The robot's wire spool needs a hub that turns on a fixed spindle, with a steady drag so the wire doesn't overrun.

Datum is the face of a fixed steel disc, 95 mm across, at the spindle's root. The spindle is 20 mm thick and zinc plated. Spools to EN ISO 544 weigh 15 kg, are 100 to 103 mm wide and have bores from 50.5 to 53 mm, with a driving hole 44.5 mm off the axis. The spool's near side sits at 8. A spring pushes the hub against the disc with about 50 N, through a 37 mm washer at 79; spring and nut go in from the front. A hand-size ring nut must hold the spool from 108 outward. A guard begins at 127. Shaking at 2 g, dusty, no lubrication. 400 a year.

The hub is bearing, brake face and spool seat in one, and it must run dry. Acetal slides well on plated steel. At 400 a year I turn it from bar, since a mould for so thick a part wouldn't pay.

The barrel is 50.2 mm, so it enters even the smallest 50.5 mm bore. A 100 mm flange, 8 mm thick, stops the spool and rubs on the steel disc as the brake. A 5.9 mm hole through it grips a 6 mm drive pin at 44.5 mm.

The 20.2 mm bore runs on the spindle for 79 mm. The spool's middle, at about 58, lies within that length. At 2 g the load is 300 N over 20 × 79 mm, a mean of 0.2 MPa. It acts 18.5 mm ahead of the bore's middle, which raises the pressure at the front edge to about 0.5 MPa, still little for acetal. Beyond it the bore opens to 38 mm for washer and spring. The M48 × 2 thread starts at 106, short of the spool's far side, so the nut clamps before its thread runs out.

The model, in build123d:

```python
"""Spool hub. z runs along the spindle, toward the front; the steel disc's face, from which the brief measures, is at z = 15."""

import math
from typing import NamedTuple
from build123d import *

PITCH = {2.5: 0.45, 3: 0.5, 4: 0.7, 5: 0.8, 6: 1, 8: 1.25, 10: 1.5, 12: 1.75, 14: 2, 16: 2}
TAP_DRILL = {2.5: 2.05, 3: 2.5, 4: 3.3, 5: 4.2, 6: 5, 8: 6.8, 10: 8.5, 12: 10.2, 14: 12, 16: 14}


class Holes(NamedTuple):
    """Holes at places on a face whose z points out of the metal. kind: drill, tap, ream, jig (reamed to its point in a jig), or spot (flat-bottomed); fine: a thread's pitch, if it isn't coarse."""
    name: str
    face: Plane
    at: list
    d: float
    depth: float
    kind: str = "drill"
    through: bool = False
    fine: float = 0


class Bore(NamedTuple):
    """Round, flat-bottomed recesses. fit: an H7 seat; cored: the hole that is there before; lead: the chamfer at the mouth."""
    name: str
    face: Plane
    at: list
    d: float
    depth: float
    fit: bool = False
    cored: float = 0
    lead: float = 0


class Pocket(NamedTuple):
    """A milled pocket, window or slot."""
    name: str
    face: Plane
    shape: list
    depth: float


class Flat(NamedTuple):
    """A pad or rim that is faced down to its plane. rim: its width, if the middle is open."""
    name: str
    face: Plane
    shape: list
    stock: float
    rim: float = 0


class Groove(NamedTuple):
    """A ring groove in a face, by its mean diameter."""
    name: str
    face: Plane
    d: float
    width: float
    depth: float


def up(z, x=0, y=0):
    return Plane((x, y, z), (1, 0, 0), (0, 0, 1))


def polar(r, angle, x=0, y=0):
    return x + r * math.cos(math.radians(angle)), y + r * math.sin(math.radians(angle))


def stepped(start, *lengths, edge=0.0):
    """One side of a turned outline from z = start: (diameter, to z) for each length; edge: the lead-in at both ends, negative in a bore."""
    side = [(d / 2, z) for (d, end), (_, begin) in zip(lengths, ((0, start), *lengths)) for z in (begin, end)]
    if edge:
        (r0, z0), (r1, z1) = side[0], side[-1]
        side = [(r0 - edge, z0), (r0, z0 + abs(edge)), *side[1:-1], (r1, z1 - abs(edge)), (r1 - edge, z1)]
    return side


def sleeve(start, outside, bore, edge=0.0, lead=0.0):
    """A turned outline from its outside and its bore, both as lengths (diameter, to z)."""
    return stepped(start, *outside, edge=edge) + stepped(start, *bore, edge=-lead)[::-1]


def wrap(shape, inset=0.0, least=0.3):
    """The arcs of a shape's outline, drawn in by inset: (centre x, centre y, r, heading in, turn), angles in degrees."""
    if len(shape) == 1:
        return [(*shape[0][:2], shape[0][2] - inset, 90, 360)]
    headings = [math.degrees(math.atan2(y1 - y0, x1 - x0) - math.asin((r1 - r0) / math.hypot(x1 - x0, y1 - y0)))
                for (x0, y0, r0), (x1, y1, r1) in zip(shape, shape[1:] + shape[:1])]
    arcs = []
    for (x, y, r), a, b in zip(shape, headings[-1:] + headings[:-1], headings):
        turn = (b - a) % 360 if r > 0 else -((a - b) % 360) if r < 0 else (b - a + 180) % 360 - 180
        left = r - inset if not inset else max(r - inset, least) if r > 0 else min(r - inset, -least)  # a corner stays round
        arcs.append((*polar(round(left - r + inset, 9) / math.cos(math.radians(turn / 2)), a + turn / 2 + 90, x, y), left, a, turn))
    return arcs


def on_arc(arc, part):
    x, y, r, heading, turn = arc
    return polar(r, heading + part * turn - 90, x, y)


PIN = 6
SPINDLE_FLANGE = 15
SPINDLE_D = 20
SPOOL_START = 23
SPOOL_W = 100
HUB_THREAD = 48
SPOOL_END = SPOOL_START + SPOOL_W
HUB_END = SPOOL_END + 14
DRAG_Z = 94
HUB_D = 50.2
SPOOL_HUB = sleeve(SPINDLE_FLANGE, [(100, SPOOL_START), (HUB_D, SPOOL_END - 6), (HUB_THREAD - 3, SPOOL_END - 2), (HUB_THREAD, HUB_END)], [(SPINDLE_D + 0.2, DRAG_Z), (38, HUB_END)], 0.8, 0.5)
DRIVE_PIN_AT = [(44.5, 0)]
DRIVE_PIN_TIGHT = 0.1
HUB_PIN = Holes("drive pin hole", up(SPOOL_START), DRIVE_PIN_AT, PIN - DRIVE_PIN_TIGHT, SPOOL_START - SPINDLE_FLANGE, through=True)


def outline(shape, inset=0.0, z=0.0):
    arcs, edges = wrap(shape, inset), []
    if len(arcs) == 1:
        return Wire.make_circle(arcs[0][2], up(z, *arcs[0][:2]))
    for arc, after in zip(arcs, arcs[1:] + arcs[:1]):
        if arc[2]:
            edges.append(Edge.make_three_point_arc(*((*on_arc(arc, part), z) for part in (0, 0.5, 1))))
        edges.append(Edge.make_line((*on_arc(arc, 1), z), (*on_arc(after, 0), z)))
    return Wire(edges)


def sketch(shape, face=Plane.XY, inset=0.0):
    return face * Face(outline(shape, inset))


def turned(profile):
    """The sketch of a turned outline (radius, z)."""
    return Face(Wire.make_polygon([(r, 0, z) for r, z in profile]))


def spun(profile, face=Plane.XY):
    return face * Solid.revolve(turned(profile), 360, Axis.Z)


def drilled_depth(holes):
    return holes.depth + (0 if holes.through else {"drill": 0, "jig": 0, "spot": 0, "ream": 2, "tap": 3 * PITCH.get(holes.d, 1)}[holes.kind])


def cutters(feature):
    face = feature.face
    if isinstance(feature, Flat):
        return [Solid.extrude(sketch(feature.shape, face), face.z_dir * (feature.stock + 1))]
    if isinstance(feature, Pocket):
        return [Solid.extrude(sketch(feature.shape, face), face.z_dir * -feature.depth)]
    r, depth = feature.d / 2, feature.depth
    if isinstance(feature, Groove):
        return [spun([(r + a * feature.width / 2, z) for a, z in ((-1, 0), (1, 0), (1, -depth), (-1, -depth))], face)]
    if isinstance(feature, Bore):
        side = [(r + feature.lead, 0), (r, -feature.lead)] if feature.lead else [(r, 0)]
        side += [(r, -depth), (0, -depth)]
    elif feature.through or feature.kind == "spot":
        side = [(r, 0), (r, -depth), (0, -depth)]
    else:
        core, deep = {"drill": r, "jig": r, "ream": r - 0.1, "tap": TAP_DRILL.get(feature.d, 0) / 2}[feature.kind], drilled_depth(feature)
        side = [(r, 0), (r, -depth), *([(core, -depth), (core, -deep)] if core < r else []), (0, -deep - core * math.tan(math.radians(20)))]
    tool = spun([(0, 0), *side])
    return [face.location * Pos(*place) * tool for place in feature.at]


def machine(*features):
    """Takes faces, pockets, bores and holes out of the part that is being built."""
    add([cutter for feature in features for cutter in cutters(feature)], mode=Mode.SUBTRACT)


with BuildPart() as hub:
    revolve(turned(SPOOL_HUB), Axis.Z)
    machine(HUB_PIN)

result = hub.part
```
